We need the eye that pins the rear of an electric actuator to its machine. All thrust leaves through it: 5,000 N at rest, push or pull.

Datum is the rear face of the gearbox's boss, which is 25 mm across at its foot. The boss has an M18x1 thread, 13.5 mm deep. The pin is a 12 mm clevis pin to ISO 2341, square to the thread, with its centre 9 mm behind the datum. It sits in a fork 26 mm wide whose root lies 18 mm beyond the pin's centre, and the actuator swings in that fork.

At assembly the hole must be set parallel to the eye at the other end, whatever angle the thread stops at. Outdoor use, rain and mud. 4,000 a year.

Thrust both ways through one thread and one pin suits a plain round eye, turned from C45 bar, cross-reamed, then zinc plated 12 µm thick and passivated. Blackening wouldn't keep rust off in rain and mud, and a rusted hole can seize on its pin. The zinc adds 4 x 0.012 = 0.048 mm to the thread's pitch diameter and takes 2 x 0.012 = 0.024 mm from the hole. So the whole thread is cut 0.05 mm smaller, and the hole is reamed to 12.025 mm. The model below shows the eye before plating.

The head is 25 mm across, as wide as the boss, and leaves 0.5 mm a side in the fork. It ends 10 mm beyond the pin's centre, so its corners clear the root as it swings. Across the reamed hole 202 mm² remain: 5,000 / 202 = 25 MPa. Behind the pin stand 4 mm of steel.

The spigot is 12 mm long, 1.5 mm short of the tapped depth, so it doesn't bottom. A relief 2 mm wide and 16.5 across lets the thread run out before the shoulder; there the stress is 5,000 / 214 = 23 MPa. Adhesive on the thread holds the eye at the angle where both holes are parallel. It cures slowly on zinc, so an activator goes on first. 1 mm chamfers start the thread and break the outer rim.

The model, in build123d:

```python
"""Rear eye, before plating."""

from build123d import *

FINE = 1
RELIEF = 2
EYE_THREAD = 18
ROD_D = 25
EYE_L = 19
EYE_HOLE = 12
EYE_HOLE_Z = 9
EYE_CHAMFER = 1
SPIGOT_L = 12
# Room for 0.012 of zinc, on the diameter
THREAD_ROOM = 0.05
HOLE_ROOM = 0.025


def rod(d, z0, z1, mode=Mode.ADD):
    """A round step between two heights."""
    with Locations((0, 0, (z0 + z1) / 2)):
        Cylinder(d / 2, abs(z1 - z0), mode=mode)


def cross_hole(d, z):
    with Locations(Location((0, 0, z), (0, 90, 0))):
        Hole(d / 2)


def rim(part, d, *heights):
    """The circular edges of one diameter at the given heights."""
    circles = part.edges().filter_by(GeomType.CIRCLE)
    return [e for e in circles for z in heights if abs(2 * e.radius - d) + abs(e.arc_center.Z - z) < 1e-4]


d = EYE_THREAD - THREAD_ROOM

with BuildPart() as eye:
    rod(ROD_D, 0, EYE_L)
    rod(EYE_THREAD - 1.5 * FINE, -RELIEF, 0)
    rod(d, -SPIGOT_L, -RELIEF)
    chamfer(rim(eye, ROD_D, EYE_L) + rim(eye, d, -SPIGOT_L), EYE_CHAMFER)
    cross_hole(EYE_HOLE + HOLE_ROOM, EYE_HOLE_Z)

result = eye.part
```
